- A toggle latch on the front of a battery case pulls the lid down. The lid's apron stands proud of the case, and this part brings the latch out level with it.
- Step from the case's front to the apron's outer face: 4.76.
- Datum: the latch's pivot, heights upward.
- Latch base: 20 wide, from -47 to +5.
- Two M3 x 10 screws at -42, 11 apart, pass through the 1 mm latch base into threads in the 4.76 case wall.
- The apron's lower edge is at +14.
- Latch pull: up to 500 N, upward.
- Each case has three latches: 120 a year.

The step is 4.76, so a piece of 4.76 plate fills it exactly, with no machining or loose washers. S235 is cut by laser, small enough to nest in scrap from larger plates.

The outline is the latch's base plus 3 all round, 58 x 26. The base then sits fully supported, even when the screws let it shift a little. The top edge ends at +8 and stays 6 below the apron, so it cannot catch the lid.

Two 4 mm holes let the screws pass freely. Of their 10 length, 1 goes through the latch and 4.76 through the packer. That leaves just over 4 in the case's thread, eight turns of M3. A thicker packer would eat into that grip.

The model, in build123d:

```python
"""Latch packer, drawn lying flat: the latch's pivot is over x = 0, and +x is up on the case."""

from build123d import *

HEAVY_SHEET = 4.76
LATCH_W = 20
LATCH_HOLE_PITCH = 11
LATCH_HOLES_AT = -42


def cut_plate(corners, thickness, holes=(), notches=(), rounds=()):
    """A flat piece about its middle plane. holes: x, y, d; notches: x, y, width, height; rounds: x, y, r of corners."""
    with BuildPart() as part:
        with BuildSketch() as outline:
            Polygon(*corners, align=None)
            for x, y, r in rounds:
                fillet(outline.vertices().sort_by_distance((x, y, 0))[0], r)
            for x, y, w, h in notches:
                with Locations((x, y)):
                    Rectangle(w, h, mode=Mode.SUBTRACT)
            for x, y, d in holes:
                with Locations((x, y)):
                    Circle(d / 2, mode=Mode.SUBTRACT)
        extrude(amount=thickness / 2, both=True)
    return part.part


def oblong(x0, x1, y0, y1):
    return [(x0, y0), (x1, y0), (x1, y1), (x0, y1)]


holes = [(LATCH_HOLES_AT, s * LATCH_HOLE_PITCH / 2, 4) for s in (-1, 1)]

result = cut_plate(oblong(LATCH_HOLES_AT - 8, 8, -LATCH_W / 2 - 3, LATCH_W / 2 + 3), HEAVY_SHEET, holes)
```
